The platform carries the flasks in an orbital shaker and is lifted out by hand for washing. Datum: its centre, top face.

- It moves on a circle 19 mm in diameter at up to 500 rpm, with 22.7 kg on it.
- It lies on a flat plate of 270 × 370 mm, which has M6 threads at (±117, 169) and (±39, −169). Hand screws with a 90° cone under the head, 13 mm wide, go through the platform there.
- Flask clamps have a 0.76 mm base and three M5 × 8 screws, at (±26, −26) and (0, 26) from each clamp's centre. Users rearrange the clamps. Clamp centres reach 156 mm from the middle in x and y.
- Room in the chamber, with the circular motion already taken off: 238 mm from the platform's centre on every side.
- Culture spills, water, 70% ethanol, 60 °C.
- 400 a year.

Users lift this plate, and its mass also adds to the shaking force. Aluminium 6061 brings it to 4.4 kg; steel of the same size would be nearly 13 kg. It is laser-cut, drilled and tapped in a jig, and anodised against spills.

It is 457 mm square, which supports the outermost clamps' bases and leaves 9 mm to the room limit.

The clamps' screws fit a 26 mm square grid, so I tap the whole plate at that pitch: 17 × 17 M5 holes. Any clamp can then move in 26 mm steps. A thickness of 7.94 mm gives 1.6 diameters of thread, and the 8 mm screws end inside the plate instead of pressing on the one below.

The four hand screws fall midway between grid holes. Their 6.6 mm holes have 90° countersinks 12 mm wide, so the cones centre the platform and carry its side load.

CAD program (build123d, mm):

```python
"""Platform. z = 0 is its underside; the brief's datum, the top face, lies at z = PLATFORM_T."""

from build123d import *

PLATFORM = 457
PLATFORM_T = 7.94
GRID = 26
GRID_N = 17
THUMBSCREWS = [(s * x, y) for s in (-1, 1) for x, y in ((117, 169), (39, -169))]
THUMB_CONE = 12

with BuildPart() as p:
    with BuildSketch():
        RectangleRounded(PLATFORM, PLATFORM, 4)
    extrude(amount=PLATFORM_T)
    with GridLocations(GRID, GRID, GRID_N, GRID_N):
        Hole(2.5)
    with Locations(*[(x, y, PLATFORM_T) for x, y in THUMBSCREWS]):
        CounterSinkHole(3.3, THUMB_CONE / 2, counter_sink_angle=90)

result = p.part
```
